Our lidar looks out through a narrow slot round the robot, so its height matters. It hangs in a hole in a 2 mm steel lid. Your piece carries it from below.

Take the lid's underside at the centre of that 80 mm hole as datum. The lidar's base must sit level, 15 mm below it. The base is 76 mm in diameter with four M3 threads from beneath, 20 mm each way from its axis. The lid has four 4.5 mm holes, 55 mm to each side and 18 mm to front and rear. Screws go in from above, and nobody can hold a nut underneath once the lid is on. Nothing else comes within 30 mm below the lid there.

The lidar weighs 190 g and must not shake as the robot crosses sills. 1,000 a year.

The lidar has to sit lower than the surface it hangs from, so the bracket is a hat turned upside down: two feet against the lid, two short sides, and a level seat 15 mm below. That depth comes from the bends alone, with no spacers to lose.

It is 2 mm steel, 56 mm wide, laser cut and bent four times. The sides stand 82 mm apart inside, which leaves the 76 mm base 3 mm at each side. The lidar overhangs the seat a little to front and rear, but its four screws are all well inside, through 3.4 mm holes.

Two millimetres holds fewer than three turns of an M4 thread. The feet therefore carry pressed-in clinch nuts in 5.4 mm holes, and the lid's screws go in from above with nothing to hold. The short, closed shape is stiff for 190 g. It is zinc plated.

The model, in build123d:

```python
"""Lidar bracket. z = 0 is the floor under the robot; the brief's datum, the lid's underside at the centre of its hole, is (0, 0, LID_Z), 217 up."""

from build123d import *

THIN = 2
SPACER_L = 26
UPPER_Z = 245
LID_Z = UPPER_Z - SPACER_L - THIN
LIDAR_D = 76
LIDAR_Z = 202
LIDAR_SCREW = 20
LIDAR_FEET = (55, 18)
CLEAR = {3: 3.4, 4: 4.5, 5: 5.5, 6: 6.6}                    # ISO 273 medium
CLINCH_HOLE = {3: 4.2, 4: 5.4}                              # self-clinching standoffs and nuts
CORNERS = [(-1, -1), (1, -1), (1, 1), (-1, 1)]


def four(x, y, about=(0, 0)):
    return [(about[0] + sx * x, about[1] + sy * y) for sx, sy in CORNERS]


def bent(plane, corners, t, width):
    """A strip t thick on the left of a line of corners, bent to an inner radius of t, centred on the plane."""
    corners = [Vector(c) for c in corners]
    lefts = [Vector(0, 0, 1).cross(b - a).normalized() for a, b in zip(corners, corners[1:])]
    pairs = list(zip([lefts[0], *lefts], [*lefts, lefts[-1]]))
    far = [c + (a + b) * t / (1 + a.dot(b)) for c, (a, b) in zip(corners, pairs)]
    with BuildPart() as p:
        with BuildSketch(plane) as s:
            Polygon(*corners, *far[::-1], align=None)
            for near, other, (a, b) in list(zip(corners, far, pairs))[1:-1]:
                inner, outer = (other, near) if a.cross(b).Z > 0 else (near, other)
                fillet(s.vertices().sort_by_distance(inner)[0], t)
                fillet(s.vertices().sort_by_distance(outer)[0], 2 * t)
        extrude(amount=width / 2, both=True)
    return p.part


foot, side = LIDAR_FEET[0] + 9, LIDAR_D / 2 + 3
with BuildPart() as p:
    add(bent(Plane.XZ, [(foot, LID_Z), (side, LID_Z), (side, LIDAR_Z), (-side, LIDAR_Z), (-side, LID_Z), (-foot, LID_Z)], THIN, 56))
    with Locations([(x, y, LIDAR_Z) for x, y in four(LIDAR_SCREW, LIDAR_SCREW)]):
        Hole(CLEAR[3] / 2, 2 * THIN)
    with Locations([(x, y, LID_Z) for x, y in four(*LIDAR_FEET)]):
        Hole(CLINCH_HOLE[4] / 2, 2 * THIN)

result = p.part
```
